- Turns the hollow input of a robot's waist gearbox; cables pass through its middle.
- Datum: a 139 mm shoulder on the input sleeve. Beyond it the sleeve is 125.06 mm in diameter for 26 mm.
- The sleeve's key is 32 mm wide and stands 3.2 mm proud.
- Driving pinion: 28 spur teeth, module 2.5, on an axis 175 mm away. Its teeth run from 2 mm before the shoulder to 28 mm beyond it.
- Required reduction 4:1.
- Room: 414 mm in diameter, and 32 mm from the shoulder to the housing's roof.
- Peak torque 290 N m, up to 875 rpm, both ways, in grease.
- No pressing force may pass through the gearbox; heating to 180 °C is allowed.
- 40 a year.

Four times 28 gives 112 teeth. At module 2.5 the pitch diameter is 280 mm, which fits the 175 mm centre distance. The tip diameter of 285 mm leaves plenty of room in the housing.

The teeth are lightly loaded: 290 N m is 2,070 N at the pitch circle, or about 70 MPa in bending. Wear matters more, so I use case-hardened 16MnCr5. The face is 26 mm wide. It fills the sleeve's seat and stays 2 mm inside the pinion's teeth at each end, so small axial errors do not narrow the contact.

A thinner web would save weight but add turning, so the gear is a plain ring of about 10 kg. It is turned from a ring blank, hobbed and hardened, and then the bore is ground to 124.98 mm. That is 0.08 mm smaller than the sleeve. At 180 °C the bore grows about 0.24 mm and slides on freely. A shallow keyway, 3.5 mm deep, takes the sleeve's key.

CAD program (CadQuery, mm):

```python
"""J1 gear."""

import math
import cadquery as cq

LEAD = 0.5  # lead-in chamfer of seats and shaft ends
SHRINK = 0.02  # a gear's bore is so much under size; at 180 C it slides on
BACKLASH = 0.1  # taken off each gear's teeth
KEY_WIDTH, KEY_DEPTH = 32, 3.5  # DIN 6885 by shaft: width, depth in hub

MODULE = 2.5
TEETH = 112
LENGTH = 26
BORE = 125
OUTSIDE = 285


def polar(r, angle):
    return r * math.cos(math.radians(angle)), r * math.sin(math.radians(angle))


def half_tooth(module, teeth, r):
    """Half the angle of a 20 degree involute tooth at radius r, in degrees."""
    pitch_r = module * teeth / 2
    base_r = pitch_r * math.cos(math.radians(20))
    at_pitch, at_r = (math.acos(min(1, base_r / radius)) for radius in (pitch_r, r))
    return math.degrees(math.pi / 2 / teeth - BACKLASH / 2 / pitch_r + math.tan(at_pitch) - at_pitch - math.tan(at_r) + at_r)


def tooth_gap(module, teeth, length):
    pitch_r = module * teeth / 2
    radii = [pitch_r + module * h for h in (-1.25, -0.9, -0.5, 0, 0.5, 1.1)]
    near = [polar(r, half_tooth(module, teeth, r)) for r in radii]
    far = [polar(r, 360 / teeth - half_tooth(module, teeth, r)) for r in radii]
    return (
        cq.Workplane("XY")
        .moveTo(*near[0])
        .spline(near[1:], includeCurrent=True)
        .lineTo(*far[-1])
        .spline(far[::-1][1:], includeCurrent=True)
        .close()
        .extrude(length)
    )


blank = (
    cq.Workplane("XY")
    .circle(OUTSIDE / 2)
    .circle((BORE - SHRINK) / 2)
    .extrude(LENGTH)
    .edges("%CIRCLE")
    .chamfer(LEAD)
)

gear = blank.polarArray(0, 0, 360, TEETH).eachpoint(tooth_gap(MODULE, TEETH, LENGTH).val(), combine="cut")

keyway = cq.Workplane("XY").box(BORE / 2 + KEY_DEPTH, KEY_WIDTH, LENGTH, centered=(False, True, False))

result = gear.cut(keyway)
```
